An inductive switch reports a gripper jaw's position when this small target, adjustable along the jaw, comes under it. Distances run outward from the inner end of a pocket in the jaw's top, which is 13 mm long, 5.9 mm wide and 5 mm deep with 1.6 mm corners, and from which a way 0.9 mm deep and equally wide runs to the jaw's end; an M2 spindle lies along the pocket, 3.2 mm below the jaw's top. The switch's axis is at 15 mm with the jaw shut and at 9 mm with it open, its face 2.1 mm above the jaw's top; the guide leaves 0.3 mm over the jaw, but 1.5 mm in a strip 6.6 mm wide, and 800 targets are needed a year.

The target must reach both 9 and 15 mm, but the pocket ends at 13 mm. So a nut runs on the spindle inside the pocket, and an arm carries the flag 5 mm further out. The nut is 4 mm long and moves 9 mm, which takes the flag's middle from 7 to 16 mm.

Steel gives an inductive switch a good signal, and a free-cutting grade takes the fine M2 thread cleanly. The cam is milled from bar and blackened.

At 5.8 mm wide, the nut has 0.1 mm of play in the pocket, whose walls keep it from turning. The arm is 0.9 mm thick and flush with the jaw, so it passes under the low ceiling. Only the flag, 4 mm long, rises 1.3 mm into the deeper strip, 0.8 mm short of the switch.

CAD program (CadQuery, mm):

```python
"""Switch cam. A nut in the jaw's pocket and an arm flush with the jaw's top; only the flag at its end rises to the switch.

X runs outward from the nut's middle, not from the pocket's inner end, and Z runs up from the jaw's top.
JAW_H and CAM_SCREW_Z count from the jaw's underside."""

import cadquery as cq

JAW_H = 16.3
CAM_L = 4
CAM_W = 5.8
CAM_R = 1.6
CAM_PLAY = 0.1
CAM_POCKET_DEPTH = 5
CAM_ARM_T = 0.9
FLAG_X, FLAG_L, FLAG_T = 5, 4, 1.3
CAM_SCREW_Z = 13.1
CAM_TAP = 2  # a thread is plain, at its major diameter


length = CAM_L / 2 + FLAG_X + FLAG_L / 2
cam = (
    cq.Workplane("XY", origin=((length - CAM_L) / 2, 0, -CAM_ARM_T))
    .rect(length, CAM_W)
    .extrude(CAM_ARM_T + FLAG_T)
    .edges("|Z")
    .fillet(CAM_R)
)
above_arm = (
    cq.Workplane("XY")
    .box(length, CAM_W, FLAG_T, centered=(False, True, False))
    .translate((FLAG_X - FLAG_L / 2 - length, 0, 0))
)
nut = (
    cq.Workplane("XY")
    .rect(CAM_L, CAM_W)
    .extrude(CAM_PLAY - CAM_POCKET_DEPTH)
    .edges("|Z")
    .fillet(CAM_R)
)
screw_hole = (
    cq.Workplane("YZ", origin=(0, 0, CAM_SCREW_Z - JAW_H))
    .circle(CAM_TAP / 2)
    .extrude(CAM_L, both=True)
)

result = cam.cut(above_arm).union(nut).cut(screw_hole)
```
